Job: the fixed journal on which one side of a robot's bogie swings through 65°. Four per robot, 4,000 a year.

Measure z outward from the outer face of the frame's flange, which is 2 mm thick and has a 6 mm H7 hole. The bogie's side plate occupies z 2 to 6. It carries a plastic bush of 6 mm bore, from z 3 to 7, with a 12 mm flange on the outside. An M4 screw with a 12 mm washer passes through everything to a nut behind the flange, tightened to 2 N m. The screw must clamp hard while the plate swings freely, with at least 0.3 mm of end play each way, because the bent frame varies.

Load is about 6 N standing and 700 N in a landing (estimate). There is grit about, and nobody will oil it.

The clamp has to go through this part and not through the bush, so the journal ends at z 7.3, 0.3 mm beyond the bush's flange. It is turned from 303 stainless, which does not rust in a dry plastic bush, to 5.96 mm for a running fit.

A 12 mm collar seats on the flange and spreads the screw's 2,500 N or so to about 30 MPa on the sheet. At 1.4 mm thick it leaves 0.6 mm to the side plate.

Behind it, a 6.04 mm spigot presses into the H7 hole and holds the sleeve in place during assembly. It is 1.9 mm long, short of the 2 mm sheet, so that the nut pulls on the flange and not on the spigot's end.

A landing bends the journal at the collar: 700 N × 3.6 mm is about 160 MPa. The screw's squeeze adds some 170 on one side. Together that is about 330 MPa, and annealed 303 yields at about 240. The sleeve must therefore be turned from cold-drawn 303 bar with a yield of at least 400 MPa, and a drop test has to confirm this section.

The model, in CadQuery:

```python
"""Pivot sleeve. Its collar lies on the deck's flange at z = 0, and the bush turns on its long end."""

import cadquery as cq

SHEET, BEND_R = 2, 2
RAIL_T = 5
RAIL_Y = 40
RAIL_OUT = RAIL_Y + RAIL_T
FLANGE_Y = RAIL_OUT + BEND_R  # inner face of a deck's flange
FLANGE_OUT = FLANGE_Y + SHEET
END_PLAY, PLATE_GAP = 0.3, 2  # outside each plate, for the scatter of the bent deck and tray; between plate and flange
PLATE_T, PLATE_Y = 4, FLANGE_OUT + PLATE_GAP
PLATE_OUT = PLATE_Y + PLATE_T
BUSH_BORE = 6
BUSH_FLANGE_T = 1
SLEEVE_D, SLEEVE_L, SLEEVE_EDGE = BUSH_BORE - 0.04, PLATE_OUT + BUSH_FLANGE_T + END_PLAY - FLANGE_OUT, 0.15
SLEEVE_COLLAR_D, SLEEVE_COLLAR_T = 12, PLATE_GAP - 2 * END_PLAY  # bears on the deck's flange
PIVOT_HOLE = 6  # H7
SPIGOT_D, SPIGOT_L, SPIGOT_EDGE = PIVOT_HOLE + 0.04, SHEET - 0.1, 0.3  # pressed into the flange
AXLE_HOLE = 4.1

collar = cq.Workplane("XY").circle(SLEEVE_COLLAR_D / 2).extrude(SLEEVE_COLLAR_T)
spigot = cq.Workplane("XY").circle(SPIGOT_D / 2).extrude(-SPIGOT_L)

sleeve = (
    cq.Workplane("XY")
    .circle(SLEEVE_D / 2)
    .extrude(SLEEVE_L)
    .faces(">Z")
    .edges()
    .chamfer(SLEEVE_EDGE)
    .union(collar)
    .union(spigot)
    .faces("<Z")
    .edges()
    .chamfer(SPIGOT_EDGE)
    .faces(">Z")
    .workplane(origin=(0, 0, 0))
    .hole(AXLE_HOLE)
)

result = sleeve
```
